- Closes the back of a vacuum oven's cabinet, and comes off for work on vacuum lines and sensors.
- Datum: x from the cabinet's middle, z from the floor, depth forward from the cover's outer face.
- It lies on the side walls' rear lips, which reach in to x ±405. Their eight M4 threads are at x ±415, z 150, 400, 650 and 900. Welding may shift them by 0.7 mm.
- The opening runs from z 100 to 950.
- Behind it is a 32 mm gap to the hot chamber's insulation. Room air has to rise through this gap, so that the skins stay below 60 °C. Fingers must stay out.
- Tubes rise past the top edge 16 mm from the outer face; nothing may reach them.
- An M5 earth stud points inward at x 120, z 260.
- One person lifts it off.
- 300 a year.

A removable panel that also lets air through: 1.2 mm DC01, laser cut, folded and powder coated. It measures 850 x 847.6 mm and weighs about 7 kg (850 x 848 x 1.2 x 7.85e-6), which one person can handle.

- **Two rows of 24 slots**, 700 mm apart in height. Cool air enters low and warm air leaves high. Each slot is 50 x 4 mm, too narrow for a finger.
- **Rims at top and bottom.** The screws stand only at the sides, so these edges span 830 mm unheld and would gape without a fold. The rims are 15 mm deep, just short of the tubes, and 806 mm long, so they pass between the side lips with 2 mm to spare at each end.
- **Screw holes of 5.5 mm** for M4 take up the welded frame's scatter.

The earth stud's place is masked from the paint.

CAD program (build123d, mm):

```python
"""Back cover. Comes off for the lines and sensors; its slots air the gap between jacket and skins

Drawn lying on its outer face, z = 0: x runs to the right as seen from the cabinet's front, y up from the cover's middle, 525 above the floor, and z forward into the cabinet."""

from build123d import *

RIGHT, LEFT, BACK, FRONT, UP, DOWN = (1, 0, 0), (-1, 0, 0), (0, 1, 0), (0, -1, 0), (0, 0, 1), (0, 0, -1)
BOTH = (-1, 1)
ON, UNDER = (Align.CENTER, Align.CENTER, Align.MIN), (Align.CENTER, Align.CENTER, Align.MAX)
CUT = Mode.SUBTRACT


def facing(way, x, y, z, along=None):
    """A place at x, y, z whose own z points that way."""
    return Plane((x, y, z), x_dir=along or (BACK if way[0] else RIGHT), z_dir=way).location


def row(pitch, count):
    """So many places at this pitch, evenly about 0."""
    return [pitch * (k - (count - 1) / 2) for k in range(count)]


WIDTH = 860
DEPTH = 742
PLINTH_Z = 100
SEAM_Z = 950
TOP_Z = 1140
SKIN = 1.2
LIP = 25
SIDE_X, SIDE_DEPTH = WIDTH / 2, DEPTH - SKIN
CABINET_H, CABINET_Z = SEAM_Z - PLINTH_Z, (SEAM_Z + PLINTH_Z) / 2
LIP_SCREW_X = SIDE_X - 15
BASE_T = 2
COVER_W, COVER_SCREW_PITCH, COVER_SLOTS, COVER_SLOT_L, COVER_SLOTS_APART = 850, 250, 24, 50, 700
LOOSE = {4: 5.5, 5: 6.6, 6: 8}  # where a weld places the thread
STUD_FLANGE = 0.8
MID_Z = 520
CHAMBER_BACK = 612
WALL = 4
OUTER_BACK = CHAMBER_BACK + WALL
CONSOLE_Z = (TOP_Z + SEAM_Z) / 2
RIM_LIP = 15
LID_T = 1
LID_UNDER = TOP_Z + 2 * LID_T
STRIP_T = 2
STRIP_X = 300
LID_STEP = 18
DECK_T = 1.5
DECK_Z = SEAM_Z + SKIN + DECK_T
SLOT_PITCH = 20
SLOT_W = 4
RISER_Y = 718
GAUGE_RISE, LEADS_X = 283, 210
EARTH_THREAD, EARTH_Y, REAR_EARTH_X, LID_EARTH_Y = 5, 620, -25, -28
CORD_EARTH_X, BOND_XS = 90, {"rear panel": 30, "gear plate": 180, "cabinet": 210, "chamber": 235, "lid": 270}
BASE_EARTH_X, COVER_EARTH_X, COVER_EARTH_Z, FASCIA_EARTH_X, FASCIA_EARTH_Y, FRONT_EARTH_Y = 240, 120, 260, 110, -30, 65
COVER_AT = facing(FRONT, 0, DEPTH, CABINET_Z)
COVER_SCREWS = [facing(BACK, s * LIP_SCREW_X, DEPTH, CABINET_Z + z) for s in BOTH for z in row(COVER_SCREW_PITCH, 4)]
LID_BRACKETS = [Pos(s * STRIP_X, SIDE_DEPTH, LID_UNDER) for s in BOTH]
WELDED_EARTHS = {"cord": facing(UP, CORD_EARTH_X, EARTH_Y, DECK_Z, BACK), "rear panel": facing(FRONT, REAR_EARTH_X, SIDE_DEPTH, CONSOLE_Z, DOWN),
                 "chamber": facing(BACK, LEADS_X, OUTER_BACK, MID_Z + GAUGE_RISE), "to rear panel": facing(UP, BOND_XS["rear panel"], EARTH_Y, DECK_Z, FRONT)}
CLINCHED_EARTHS = {"lid": (LID_BRACKETS[1] * facing(DOWN, 0, LID_EARTH_Y, -LID_STEP, LEFT), STRIP_T), "back cover": (facing(FRONT, COVER_EARTH_X, DEPTH, COVER_EARTH_Z, LEFT), SKIN),
                   "cabinet": (facing(UP, BASE_EARTH_X, RISER_Y, PLINTH_Z - BASE_T, LEFT), BASE_T), "to fascia": (facing(UP, FASCIA_EARTH_X, FRONT_EARTH_Y, DECK_Z - DECK_T, LEFT), DECK_T),
                   "fascia": (facing(UP, FASCIA_EARTH_X, FASCIA_EARTH_Y, SEAM_Z, LEFT), SKIN), "to back cover": (facing(UP, COVER_EARTH_X, RISER_Y, PLINTH_Z - BASE_T, LEFT), BASE_T),
                   **{f"to {name}": (facing(UP, BOND_XS[name], EARTH_Y, DECK_Z - DECK_T, way), DECK_T) for name, way in (("gear plate", FRONT), ("cabinet", BACK), ("chamber", BACK), ("lid", FRONT))}}
EARTHS = {**{name: at * Pos(Z=STUD_FLANGE) for name, at in WELDED_EARTHS.items()}, **{name: at * Pos(Z=sheet) for name, (at, sheet) in CLINCHED_EARTHS.items()}}


def rod(d, z0, z1, mode=Mode.ADD, at=((0, 0),)):
    """Cylinders along z."""
    with Locations(*((x, y, (z0 + z1) / 2) for x, y in at)):
        Cylinder(d / 2, abs(z1 - z0), mode=mode)


def holes(screws, d, depth, piece_at=Location()):
    """A hole under the head of each screw, in the piece that stands at piece_at."""
    with Locations(*(piece_at.inverse() * at for at in screws)):
        Cylinder(d / 2, depth, align=UNDER, mode=CUT)


def spots(piece_at, *places):
    """Where these places fall on the flat of the piece that stands at piece_at."""
    return [tuple((piece_at.inverse() * at).position)[:2] for at in places]


def folded(points, t, plane, radius=None):
    """The section of a folded sheet: the metal lies left of the line through the points; the inside radius is t unless given."""
    radius, near = radius or t, [Vector(p) for p in points]
    lefts = [Vector(a.Y - b.Y, b.X - a.X).normalized() for a, b in zip(near, near[1:])]
    corners = list(zip([lefts[0], *lefts], [*lefts, lefts[-1]]))
    far = [p + (a + b) * (t / (1 + a.dot(b))) for p, (a, b) in zip(near, corners)]
    with BuildSketch(plane) as sketch:
        Polygon(*near, *far[::-1], align=None)
        for p, q, (a, b) in list(zip(near, far, corners))[1:-1]:
            inside, outside = (q, p) if a.cross(b).Z > 0 else (p, q)
            fillet(sketch.vertices().sort_by_distance(inside)[0], radius)
            fillet(sketch.vertices().sort_by_distance(outside)[0], radius + t)
    return sketch.sketch


def edge_plane(x, y, out):
    """The plane across a sheet's edge at x, y: its x points outward, its y up."""
    return Plane((x, y, 0), x_dir=out, z_dir=Vector(out).cross(Vector(UP)))


def flange(x, y, out, length, height, t):
    """Folds up a flange from the flat's edge at x, y; its outer face lies 2 t further out."""
    extrude(folded([(-t, 0), (2 * t, 0), (2 * t, height)], t, edge_plane(x, y, out)), length / 2, both=True)


flat = CABINET_H - 6 * SKIN
with BuildPart() as part:
    Box(COVER_W, flat, SKIN, align=ON)
    for s in BOTH:
        flange(0, s * flat / 2, (0, s, 0), WIDTH - 2 * LIP - 4, RIM_LIP, SKIN)
    with BuildSketch():
        with GridLocations(SLOT_PITCH, COVER_SLOTS_APART, COVER_SLOTS, 2):
            SlotOverall(COVER_SLOT_L, SLOT_W, rotation=90)
    extrude(amount=SKIN, mode=CUT)
    holes(COVER_SCREWS, LOOSE[4], SKIN, COVER_AT)
    rod(EARTH_THREAD, 0, SKIN, CUT, spots(COVER_AT, EARTHS["back cover"]))

result = part.part
```
